This is the moving half of a drone arm's folding joint. The datum is the fixed flange's outer face on the arm's axis: x outward, y level, z up.

- Tube: 40 mm outside, 38 mm inside, its end at x = 1, held for good.
- Pivot: a vertical pin at (−6, −27.5), in two bushes with 7 mm seats and 1 mm flanges. The ears stand 38 mm apart. The flange is open from x = −12 to 0 below y = −11.5, and right through between the ears below y = −22. Swing 115°.
- The fixed half shell, the tongue, fills y > 0.5 up to x = 40, with 8 mm fillets at its root edges.
- A lock sleeve closes over both: 3° taper, radius 24.5 at x = 0, thread Tr 50 × 6. From x = 40 to 51 its bore is at least 44 mm.
- Cable: 9 mm thick. Its passage is at least 30 mm up to the tube's end.
- Load: 64 N m locked, shared with the fixed half; 5 N m unlocked.
- Spray, 40 °C; 18,000 a year.

Half a thread, a taper and a pivot in one part, 18,000 times a year, is a moulding. PA6-GF30 gives the stiffness, and the mould parts in the arm's middle plane.

The half shell follows the sleeve's taper and carries three half turns of thread. It stops at y = −0.5, so 1 mm stays open to the fixed half and the sleeve closes both on the tube. Its inner corners are cut back by about 4 mm to clear the fixed half's fillets.

Beyond the shell a full ring runs to x = 51. The bore is 40.4 mm, which leaves 0.2 mm all round for epoxy. A level 4.1 mm hole at x = 46 takes a pin that backs the glue; it lies on the tube's neutral axis for lift. The 4 mm pin crosses the tube's bore and leaves 17 mm above and below, so the cable passes under it.

The knuckle is 35.7 mm high, which leaves room for both bush flanges and 0.15 mm of play at each end. A 4 mm web and four 3 mm gussets carry the unlocked arm into the shell. Pockets core the knuckle to keep its walls even.

The part in FreeCAD (millimetres):

```python
"""Outer hinge."""

import math
import FreeCAD as App
import Part
from FreeCAD import Vector

DRAFT = 1
RIB_DRAFT = 0.6
OUTER_D = 40
BOND_GAP = 0.2  # epoxy round the tube takes up the scatter of tube and moulding
FLANGE_Z = 28
WINDOW_Y = -11.5
EAR_Z = 19
PIVOT_X = -6
PIVOT_Y = -27.5
PIVOT_PLAY = 0.15
KNUCKLE_FREE = 122
BUSH_D = 7
BUSH_FLANGE_T = 1
KNUCKLE_R, KNUCKLE_CORNER, KNUCKLE_CELL = 5.5, 4, 10.5
ROOT_T, GUSSET_BACK, GUSSET_T, GUSSET_Z = 4, -11.3, 3, (5.25, 16.1)  # web and gussets between knuckle and shell
SHELL_START, SHELL_R, TAPER, TONGUE_END, RING_END, RING_R = 1, 24.5, 3, 40, 51, 21.8
SHELL_CORNER = 4.5
SPLIT_GAP = 1  # tongue and shell stay apart, so that the taper closes them on the tube
PIN_X = 46
PIN_HOLE = 4.1
THREAD_D, PITCH, TURNS, THREAD_X, CREST, FLANK_ANGLE = 50, 6, 3, 6.5, 2.4, 15  # stub trapezoidal Tr 50 x 6
RELIEF_END = 33


def tan(degrees):
    return math.tan(math.radians(degrees))


def turned(point, degrees):
    return App.Rotation(Vector(0, 0, 1), degrees).multVec(Vector(*point))


KNUCKLE_Z = EAR_Z - BUSH_FLANGE_T - PIVOT_PLAY
AXIAL = App.Placement(Vector(0, 0, 0), App.Rotation(Vector(1, 0, 1), 180))  # z along the arm, as the thread is built
UPRIGHT = App.Rotation(Vector(1, 0, 0), 90)  # z towards -y


def inset(points, by):
    """The polygon with every side moved inward."""
    corners = [Vector(x, y, 0) for x, y in points]
    sense = math.copysign(1, sum(a.cross(b).z for a, b in zip(corners, corners[1:] + corners[:1])))
    moved = []
    for before, corner, after in zip(corners[-1:] + corners, corners, corners[1:] + corners[:1]):
        first, second = (Vector(0, 0, sense).cross(side).normalize() for side in (corner - before, after - corner))
        shifted = corner + (first + second) * (by / (1 + first.dot(second)))
        moved.append((shifted.x, shifted.y))
    return moved


def outline(points, z=0):
    """A closed polygon at height z."""
    return Part.makePolygon([Vector(x, y, z) for x, y in points + points[:1]])


def tapered(points, levels):
    """One outline lofted through levels of (height, how far it is drawn in)."""
    return Part.makeLoft([outline(inset(points, by), z) for z, by in levels], True, True)


def drafted(points, start, end, angle=DRAFT):
    """A prism that narrows from its start to its end."""
    return tapered(points, [(start, 0), (end, abs(end - start) * tan(angle))])


def parted(points, low, high, angle=DRAFT):
    """A prism that narrows both ways from the parting plane."""
    return tapered(points, [(low, -low * tan(angle)), (0, 0), (high, high * tan(angle))])


def revolved(points):
    """A ring about the arm's axis."""
    return Part.Face(outline(points)).revolve(Vector(0, 0, 0), Vector(1, 0, 0), 360)


def box_points(x0, x1, y0, y1):
    return [(x0, y0), (x1, y0), (x1, y1), (x0, y1)]


def thread_turn(x, angle, sweep_angle, root, crest, width):
    """Part of a turn of the lock thread about the arm's axis. It starts at x and at that angle from the top; width is the crest's."""
    base = width / 2 + (crest - root) * tan(FLANK_ANGLE)
    helix = Part.makeHelix(PITCH, PITCH * sweep_angle / 360, crest)
    profile = Part.makePolygon([
        Vector(root, 0, -base),
        Vector(crest, 0, -width / 2),
        Vector(crest, 0, width / 2),
        Vector(root, 0, base),
        Vector(root, 0, -base),
    ])
    ridge = Part.Wire(helix).makePipeShell([profile], True, True)
    place = AXIAL * App.Placement(Vector(0, 0, x), App.Rotation(Vector(0, 0, 1), angle))
    return ridge.transformed(place.toMatrix())


def half_thread(angle):
    """The ridges on one half shell: that of the outer half starts at 0 degrees, that of the tongue at 180."""
    first = THREAD_X + PITCH * (angle - 5) / 360
    return [thread_turn(first + PITCH * k, angle - 5, 190, cone_r(RELIEF_END) - 0.2, THREAD_D / 2, CREST) for k in range(TURNS)]


def cone_r(x):
    """Radius of the taper by which the sleeve wedges tongue and shell together, from their roots to their tips."""
    return SHELL_R - x * tan(TAPER)


def shell_corner():
    """What is cut off both inner corners of the half shell, for the fillets at the tongue's edges."""
    edge = -SPLIT_GAP / 2
    return drafted([(-1, edge - SHELL_CORNER - 1), (SHELL_CORNER + 1, edge + 1), (-1, edge + 1)], -FLANGE_Z, FLANGE_Z, 0)


def outer_hinge_blank():
    """The outer half before the holes for its bushes and its pin."""
    bore, web, edge = OUTER_D / 2 + BOND_GAP, SHELL_START - ROOT_T, WINDOW_Y - 0.5
    flat, corner = (Vector(PIVOT_X, PIVOT_Y, 0) + turned((x, KNUCKLE_R - 0.3, 0), KNUCKLE_FREE) for x in (0, -KNUCKLE_CORNER))
    knuckle = [(SHELL_START, edge), (web, edge), (web, PIVOT_Y + 3), (flat.x, flat.y), (corner.x, corner.y), (SHELL_START, corner.y + 0.5)]

    shell = revolved([
        (SHELL_START - 0.8, bore),
        (TONGUE_END + 1, bore),
        (TONGUE_END + 1, RING_R),
        (TONGUE_END, cone_r(TONGUE_END)),
        (SHELL_START - 0.4, cone_r(SHELL_START - 0.4)),
    ])
    shell = shell.fuse(half_thread(0)).removeSplitter()
    half = Part.makeBox(RING_END, FLANGE_Z, 2 * FLANGE_Z, Vector(0, -SPLIT_GAP / 2 - FLANGE_Z, -FLANGE_Z))
    shell = shell.common(half).cut(shell_corner())

    barrel = Part.makeCylinder(KNUCKLE_R - 0.5, 2 * KNUCKLE_Z, Vector(PIVOT_X, PIVOT_Y, -KNUCKLE_Z))
    grid = []
    for z in (-KNUCKLE_CELL, 0, KNUCKLE_CELL):
        place = App.Placement(Vector(PIVOT_X, PIVOT_Y, z), UPRIGHT).toMatrix()
        for pocket in (
            drafted(box_points(2, KNUCKLE_R - 1, -3.7, 3.7), 1, 2 * KNUCKLE_R, -DRAFT),
            drafted(box_points(-2 * KNUCKLE_R, 0.2, -3.7, 3.7), KNUCKLE_R - 0.7, 2 * KNUCKLE_R, -DRAFT),
        ):
            grid.append(pocket.transformed(place).cut(barrel))

    peg_r = KNUCKLE_R - 0.05
    peg_tip = peg_r - KNUCKLE_Z * tan(RIB_DRAFT)
    pegs = [
        Part.makeCone(peg_r, peg_tip, KNUCKLE_Z, Vector(PIVOT_X, PIVOT_Y, 0)),
        Part.makeCone(peg_tip, peg_r, KNUCKLE_Z, Vector(PIVOT_X, PIVOT_Y, -KNUCKLE_Z)),
    ]
    # Gussets carry the unlocked arm and its rotor from the knuckle into the shell
    upright = App.Placement(Vector(0, 0, 0), UPRIGHT).toMatrix()
    gussets = [
        drafted(box_points(GUSSET_BACK + 0.3, web + 1, way * z - GUSSET_T / 2, way * z + GUSSET_T / 2), -PIVOT_Y, -edge + 0.3, RIB_DRAFT).transformed(upright)
        for z in GUSSET_Z for way in (1, -1)
    ]
    hinge = parted(knuckle, -KNUCKLE_Z, KNUCKLE_Z, RIB_DRAFT).fuse(pegs + gussets).removeSplitter()
    hinge = hinge.cut(grid)
    length = -3 * GUSSET_BACK
    hinge = hinge.cut(Part.makeCylinder(bore - 3, length, Vector(-length / 2, 0, 0), Vector(1, 0, 0)))  # leaves a shoulder for the tube

    ring = revolved([(TONGUE_END + 0.3, bore), (RING_END, bore + 0.12), (RING_END, RING_R), (TONGUE_END + 0.5, RING_R)])
    return hinge.fuse(shell).fuse(ring).removeSplitter()


hinge = outer_hinge_blank()
hinge = hinge.cut(Part.makeCylinder(BUSH_D / 2, 2 * KNUCKLE_Z, Vector(PIVOT_X, PIVOT_Y, -KNUCKLE_Z)))
hinge = hinge.cut(Part.makeCylinder(PIN_HOLE / 2, THREAD_D, Vector(PIN_X, -THREAD_D / 2, 0), Vector(0, 1, 0)))

result = hinge
Part.show(result)
```
